A rolling projector stand has two parallel feet. This part joins them and carries the pole. Measure from its middle: x along it, z from its mid-height.

- Both ends are joined permanently to upright steel faces, 30 mm high, at x = ±198.15 mm.
- The pole's foot is a steel channel, 50.7 mm wide inside with 30 mm legs, that sits over this part at x = -57 mm.
- Four M6 screws enter from above at x = -57 ±23 mm, y = ±14 mm. One M6 bolt crosses horizontally at x = -57 mm, z = 0.
- Worst load from the pole: 84 N m in the upright plane along this part, 76 N m in the one across it, with 300 N of weight.
- The stand is top-heavy, so weight down here is welcome.
- Indoor use; 20,000 a year.

The pole's moment can twist this part as well as bend it, so I use a closed section: welded S235 tube, 50 x 30 x 2.5 mm, which also fills the pole's channel. The pole stands nearer one end, which takes 255/396 of the 76 N m, or 49 N m. In twist that gives 49,000 / (2 x 1306 x 2.5) = 7.5 MPa. A thinner wall would do for strength; 2.5 mm puts weight where it steadies the stand.

The tube is sawn to 396.3 mm, drilled in a jig, welded and then powder coated.

A 2.5 mm wall holds only two and a half M6 threads, and no nut can be held inside. The four top holes are therefore 9.2 mm, countersunk for flush rivet nuts, with 0.2 mm allowed for the coat. The cross bolt gets a plain 7 mm hole through both side walls.

The part in OpenSCAD (millimetres):

```openscad
// Cross member.

$fn = 96;

base_w = 502;
tube_w = 50;
tube_h = 30;
tube_r = 3;
base_wall = 2.5;
pole_x = -57;
plate_t = 2.5;
side_gap = 0.35;
screw_x = 23;
screw_y = 14;
bolt_hole = 7;
saddle_nut_d = 9;
nut_sink = 0.8;
nut_room = 0.2; // their holes are drilled so much larger, for the coat
foot_x = (base_w - tube_w) / 2;
saddle_in = tube_w + 2 * side_gap;
saddle_half = saddle_in / 2 + plate_t;
cross_l = 2 * (foot_x - saddle_half);
eps = 0.01;

module rounded_rect(w, h, r) {
    offset(r = r) offset(delta = -r) square([w, h], center = true);
}

module box_tube(w, h, r, t, length) {
    rotate([90, 0, 90])
        linear_extrude(height = length, center = true)
            difference() {
                rounded_rect(w, h, r);
                rounded_rect(w - 2 * t, h - 2 * t, r - t);
            }
}

// Countersunk at 90 degrees, down from z = 0
module csk_hole(d, csk_d, depth) {
    sink = (csk_d - d) / 2;
    translate([0, 0, -depth])
        cylinder(d = d, h = depth + eps);
    translate([0, 0, -sink])
        cylinder(r1 = d / 2, r2 = csk_d / 2 + eps, h = sink + eps);
}

module member() {
    difference() {
        box_tube(tube_w, tube_h, tube_r, base_wall, cross_l);

        translate([pole_x, 0, 0])
            rotate([90, 0, 0])
                cylinder(d = bolt_hole, h = 2 * tube_w, center = true);

        for (x = [-screw_x, screw_x], y = [-screw_y, screw_y])
            translate([pole_x + x, y, tube_h / 2])
                csk_hole(saddle_nut_d + nut_room, saddle_nut_d + 2 * nut_sink, 2 * base_wall);
    }
}

member();
```
